- A piston for a lift cylinder with a bore of 55 mm, pushed from below by oil at up to 125 bar.
- Rod above: 40 in diameter, with an M12 thread in its end and an end chamfer 1.5 deep.
- It is held by an M12 socket screw from below, head 18 across and 12 high, on a sealing washer of 18 by 1.5. Nothing may stand below the piston, which rests on the cylinder's flat foot.
- Bought rings: a seal 55 outside, 44 inside and 4.2 wide; a guide ring 52 by 55, 9.5 long.
- A spacer tube on the rod, 48 outside, rests on the piston's top.
- Length available: 44.
- Metal must never touch the honed bore.
- 240 a year.

Oil pushes with 12.5 MPa × 2376 mm² = 29.7 kN, and all of it must reach the rod. The rod stands in a socket 40.1 mm wide and 10 deep and bears on its floor: 29.7 kN on 942 mm² is 32 MPa. The screw only holds the two together.

The screw's head and washer take 13.5 mm, so the recess is 14 deep and 20 wide. They end 0.5 mm inside the lower face.

The body is 54.4 mm across, 0.3 clear of the bore all round. The guide ring bridges that gap, so iron never runs on the honed surface. The seal's groove lies nearest the oil, with the guide ring's above it.

Ductile iron bar turns cleanly. Outside, grooves and socket are cut in one chucking, which keeps the seal concentric with the rod. The full 44 mm of length is used.

CAD program (CadQuery, mm):

```python
"""Free piston."""

import cadquery as cq

BORE = 50
FREE_BORE = 55
ROD = 40
PISTON_H = 44
PISTON_SOCKET = 10
PISTON_RECESS, PISTON_SEAL, PISTON_GUIDE = 14, (8, 12.2, 5.5), (18, 27.7, 1.5)  # grooves: from z, to z, depth from the bore's wall (0.3 less from the body's face)
GUIDE_GAP = 0.3


def spun(profile):
    """A solid of revolution about Z from its (radius, z) corners."""
    return cq.Workplane("XZ").polyline(profile).close().revolve(360, (0, 0, 0), (0, 1, 0))


def groove(r, root, sizes):
    """The corners of a groove in a face of radius r, upward."""
    return [(r, sizes[0]), (root, sizes[0]), (root, sizes[1]), (r, sizes[1])]


def make_piston(bore=BORE, rod=ROD):
    """Grooves for the seal (ISO 7425-1) and the guide ring; the tube's bore is used as sold."""
    r, socket, floor = bore / 2 - GUIDE_GAP, rod / 2 + 0.05, PISTON_H - PISTON_SOCKET
    return spun([
        (10, 0), (r - 1, 0), (r, 1),
        *groove(r, bore / 2 - PISTON_SEAL[2], PISTON_SEAL),
        *groove(r, bore / 2 - PISTON_GUIDE[2], PISTON_GUIDE),
        (r, PISTON_H - 1), (r - 1, PISTON_H),
        (socket + 0.75, PISTON_H), (socket, PISTON_H - 1), (socket, floor),
        (6.5, floor), (6.5, PISTON_RECESS), (10, PISTON_RECESS),
    ])


result = make_piston(FREE_BORE)
```
